A gripper's piston drives its finger through this rod, which also guides the finger in two 10 mm plain bushes with rod seals. Take as datum the face of the hardened washer it seats against in the finger: outward lie 1.5 mm of washer (6.2 mm bore, chamfered 0.3 mm toward the rod), 7 mm of finger, a 1 mm spring washer and a 6 mm M6 nut, and inward a 14 mm long piston assembly with a 10 mm bore, centred 53.5 mm away and held between two 0.8 mm wire clips for a 9 mm groove, their wire centres 6.4 mm either side of its middle. When closed, the rod runs through an 11 mm hole in the other finger, whose outer face lies 101.5 mm inward. When open, the far bush and its seal end 95 mm inward; the rod must be held against the nut's torque from a gap 2.5 to 8 mm inward. It carries 165 N of thrust, 6.8 N m of bending at the datum and 4.5 kN of clamping, in dusty air; 4,000 a year.

I turn both ends from cold-drawn 303 bar and grind the shank centreless to 9.96 mm, 0.04 mm under the bush. Stainless suits bare sliding shafts, and the cold-drawn grade is needed at the stud: 4.5 kN on an M6 section of 20 mm² is about 225 MPa. A 0.4 mm radius eases the stud's root, and the chamfer in the washer's bore makes room for it. The stud is 16.5 mm long, so it stands 1 mm out of the nut.

The shank is 101.5 mm long: it ends flush with the other finger when closed and still reaches past the far seal when the finger is open.

The clip grooves are 9 mm at the root and 1 mm wide. The wire lies 0.48 mm deep, past its middle, so it bears on the groove's flank and does not ride out.

A 3.5 mm cross hole, 5.25 mm behind the shoulder, takes a pin while the nut is tightened. It sits in the middle of the gap, so it never enters a seal in service, and its mouths are countersunk for the seal that slides over it at assembly. Standing upright it is the shank's weakest place in bending, at about 150 MPa before the stress rise at its edge.

CAD program (FreeCAD, mm):

```python
"""Piston rod."""

import FreeCAD as App
import Part
from FreeCAD import Vector
from math import cos, radians, sin

STROKE = 20                     # each finger
CLOSED_GAP = 82
CLOSED_LENGTH = 120             # over the studs
EDGE = 0.3                      # broken edges and small lead-ins
LEAD = 0.5                      # lead-ins of bores and shaft ends
M6 = 6
BODY_L = 71
END_X = BODY_L / 2
SHAFT, SHAFT_PLAY = 10, 0.04
SHAFT_D = SHAFT - SHAFT_PLAY
STUD_CHAMFER = 0.7
STUD_ROOT_R = 0.4
TOMMY_D, TOMMY_MOUTH = 3.5, 4.3                             # a pin in this cross hole holds the shaft against its nut
FINGER_T = 17
SOCKET_DEPTH = 4
WASHER_T = 1.5
FINGER_X = CLOSED_GAP / 2
SHOULDER_X = FINGER_X + SOCKET_DEPTH - WASHER_T
STUD_L = CLOSED_LENGTH / 2 - SHOULDER_X
SHANK_L = SHOULDER_X + FINGER_X + FINGER_T                  # ends flush with the other finger
TOMMY_AT = (END_X + FINGER_X) / 2 - SHOULDER_X              # between the body and the closed finger
STACK_L = 14
CLIP_WIRE, CLIP_ROOT, CLIP_GROOVE = 0.8, 9, 1               # the wire lies 0.48 deep, past its middle, against the outer flank
CLIP_RECESS_L = 1
CLIP_CONE = 30
CLIP_AT = STACK_L / 2 - CLIP_RECESS_L + (CLIP_WIRE - (SHAFT - CLIP_ROOT - CLIP_WIRE) * sin(radians(CLIP_CONE))) / 2 / cos(radians(CLIP_CONE))
CLIP_GROOVE_AT = CLIP_AT - (CLIP_GROOVE - CLIP_WIRE) / 2
PISTON_X = -STROKE / 2                                      # the right finger's piston, closed
SIDES = (1, -1)


def ring_of(outline):
    """Revolves a closed (radius, z) outline about Z."""
    points = [Vector(r, 0, z) for r, z in outline]
    face = Part.Face(Part.makePolygon(points + points[:1]))
    return face.revolve(Vector(0, 0, 0), Vector(0, 0, 1), 360)


def rims(part, d, z):
    """The round edges of that diameter at that height."""
    return [e for e in part.Edges if isinstance(e.Curve, Part.Circle)
            and abs(2 * e.Curve.Radius - d) < 1e-3 and abs(e.Curve.Center.z - z) < 1e-3]


def shaft_blank():
    """Shank below z = 0, stud above; the cross hole lies along Y."""
    shaft = ring_of([
        (0, STUD_L),
        (M6 / 2 - STUD_CHAMFER, STUD_L),
        (M6 / 2, STUD_L - STUD_CHAMFER),
        (M6 / 2, 0),
        (SHAFT_D / 2 - EDGE, 0),
        (SHAFT_D / 2, -EDGE),
        (SHAFT_D / 2, -SHANK_L + LEAD),
        (SHAFT_D / 2 - LEAD, -SHANK_L),
        (0, -SHANK_L),
    ])
    shaft = shaft.makeFillet(STUD_ROOT_R, rims(shaft, M6, 0))

    # half of the cross hole, from the shaft's axis outwards; its mouth runs on past the surface
    lead = (TOMMY_MOUTH - TOMMY_D) / 2
    half_hole = ring_of([
        (0, 0),
        (TOMMY_D / 2, 0),
        (TOMMY_D / 2, SHAFT_D / 2 - lead),
        (TOMMY_MOUTH / 2 + lead, SHAFT_D / 2 + lead),
        (0, SHAFT_D / 2 + lead),
    ])
    for side in SIDES:
        place = App.Placement(Vector(0, 0, TOMMY_AT), App.Rotation(Vector(0, 0, 1), Vector(0, side, 0)))
        shaft = shaft.cut(half_hole.transformed(place.toMatrix()))
    return shaft


rod = shaft_blank()
for side in SIDES:
    z = PISTON_X - SHOULDER_X + side * CLIP_GROOVE_AT
    rod = rod.cut(ring_of([
        (CLIP_ROOT / 2, z - CLIP_GROOVE / 2),
        (SHAFT, z - CLIP_GROOVE / 2),
        (SHAFT, z + CLIP_GROOVE / 2),
        (CLIP_ROOT / 2, z + CLIP_GROOVE / 2),
    ]))

result = rod
Part.show(result)
```
